When a driverless vehicle docks, a sprung collector pushes on each of its charging contacts. The contact sits in a plastic block that must not take this push in bending. This part backs the block and passes the push to the floor plate.

Datum: floor plate's top z = 0, block's back face y = 0 (inward positive), contact's centre x = 0.
- Push: 50 N inward at z 60.2.
- Block: 54 mm wide, z 44 to 76, with M4 threads in its back at x ±21, z 60.2.
- A live lug, 16 wide and 12 high, stands 2 mm out of the block's back at x 0, z 60.2. It carries 58 V and a 7 mm cable; keep at least 3 mm of air round it.
- Floor plate: M5 threads at x ±21, y 28.
- A wall stands at y 66.
- Indoors, occasional damp floors. 240 a year.

The push acts 60 mm above the floor, so I choose a steel angle: 4.76 mm S235, laser cut, bent once and zinc plated against damp. It is 60 mm wide, with an upright 84 mm high that covers the whole back of the block.

The foot runs 55 mm inward, 27 mm past its screws. The push tips the angle over that toe, so the two screws together hold only 3,010 / 27 = 111 N. The highest stress is across the foot's screw holes: 50 N × 58 mm on 185 mm³ gives about 16 MPa.

A 26 × 20 mm window lets the lug and its cable through, with 5 mm of air at the sides and 4 mm above and below. It still leaves nearly 6 mm of steel beside each M4 hole. The foot's holes lie clear of the bend, so the screw heads sit flat.

The model, in build123d:

```python
"""Contact bracket. A steel angle behind the contact's block, with a window for the lug.
The brief's y = 0 is y = -522 here, and its z = 0 is z = 49.76; x is the same."""

from collections import namedtuple
from build123d import *

PLATE = 4.76
PITCH = {3: 0.5, 4: 0.7, 5: 0.8, 6: 1, 8: 1.25, 10: 1.5, 12: 1.75}
CLEAR = {3: 3.4, 4: 4.5, 5: 5.5, 6: 6.6, 8: 9, 10: 11, 12: 13.5}
FLOOR_Z = 45
FLOOR_TOP = FLOOR_Z + PLATE
PORT_Z = 110
PORT_BACK = -522
CONTACT_BRACKET, CONTACT_WINDOW, CONTACT_BOLTS, CONTACT_FOOT_Y = (60, 55, 84), (26, 20), 42, -494
UP, DOWN, LEFT, RIGHT, FRONT, REAR = (Vector(v) for v in ((0, 0, 1), (0, 0, -1), (-1, 0, 0), (1, 0, 0), (0, -1, 0), (0, 1, 0)))
Bore = namedtuple("Bore", "place d depth kind sink through")


def on(x, y, z, out=UP, along=None):
    """A place on a face that looks toward out."""
    return Plane((x, y, z), x_dir=along, z_dir=out).location


def outline(corners):
    """A face through corners (x, y), (x, y, chamfer) or (x, y, -radius)."""
    points, rounds = [], []
    for before, here, after in zip(corners[-1:] + corners[:-1], corners, corners[1:] + corners[:1]):
        spot, ease = Vector(here[:2]), here[2] if len(here) > 2 else 0
        points += [spot + (Vector(other[:2]) - spot).normalized() * ease for other in (before, after)] if ease > 0 else [spot]
        rounds += [(spot, -ease)] if ease < 0 else []
    face = Face(Wire.make_polygon(points))
    for spot, radius in rounds:
        face = face.fillet_2d(radius, [face.vertices().sort_by_distance(spot)[0]])
    return face if face.normal_at().Z > 0 else -face


def bent(points, t, r=None):
    """The section of a sheet: one face runs through points, the metal lies to its left, r is the inside radius."""
    r, points = r or t, [Vector(p) for p in points]
    lefts = [(b - a).normalized().rotate(Axis.Z, 90) for a, b in zip(points, points[1:])]
    mitres = [lefts[0], *((m + n) / (1 + m.dot(n)) for m, n in zip(lefts, lefts[1:])), lefts[-1]]
    turns = [None, *(m.cross(n).Z > 0 for m, n in zip(lefts, lefts[1:])), None]
    near = [(p.X, p.Y, 0 if left is None else -r - t * left) for p, left in zip(points, turns)]
    far = [(*tuple(p + m * t)[:2], 0 if left is None else -r - t * (not left)) for p, m, left in zip(points, mitres, turns)]
    return outline(near + far[::-1])


def bores(part, places, d, depth, kind="drill", sink=0, through=True):
    """Drilled, tapped, fine-tapped (pitch 1) or reamed holes; a blind one ends in the drill's point."""
    core = d - PITCH[d] if kind == "tap" else d
    mouth = [(sink / 2 + 0.5, 0.5), (d / 2, (d - sink) / 2)] if sink else [(d / 2, 0.5)]
    floor = depth + (3 * PITCH[d] if kind == "tap" else 0)
    end = [(d / 2, -depth), (0, -depth)] if through else [(d / 2, -depth), *([(core / 2, -depth), (core / 2, -floor)] if kind == "tap" else []), (0, -floor - 0.3 * core)]
    tool = Solid.revolve(Plane.XZ * outline([(0, 0.5), *mouth, *end]), 360, Axis.Z)
    add([place * tool for place in places], mode=Mode.SUBTRACT)
    part.bores = getattr(part, "bores", []) + [Bore(place, d, depth, kind, sink, through) for place in places]


def finished(part):
    """The piece, with its half section and its list of holes."""
    piece = part.part
    piece.half_section, piece.bores = getattr(part, "section", None), getattr(part, "bores", [])
    return piece


def contact_screws(y):
    return [on(s * CONTACT_BOLTS / 2, y, PORT_Z, REAR) for s in (-1, 1)]


width, foot, height = CONTACT_BRACKET
with BuildPart() as part:
    extrude(Plane.YZ * bent([(PORT_BACK, FLOOR_TOP + height), (PORT_BACK, FLOOR_TOP), (PORT_BACK + foot, FLOOR_TOP)], PLATE), width / 2, both=True)
    with BuildSketch(on(0, PORT_BACK, PORT_Z, REAR, RIGHT)):
        RectangleRounded(*CONTACT_WINDOW, 4)
    extrude(amount=PLATE, mode=Mode.SUBTRACT)
    bores(part, contact_screws(PORT_BACK + PLATE), CLEAR[4], PLATE)
    bores(part, [on(s * CONTACT_BOLTS / 2, CONTACT_FOOT_Y, FLOOR_TOP + PLATE) for s in (-1, 1)], CLEAR[5], PLATE)

result = finished(part)
```
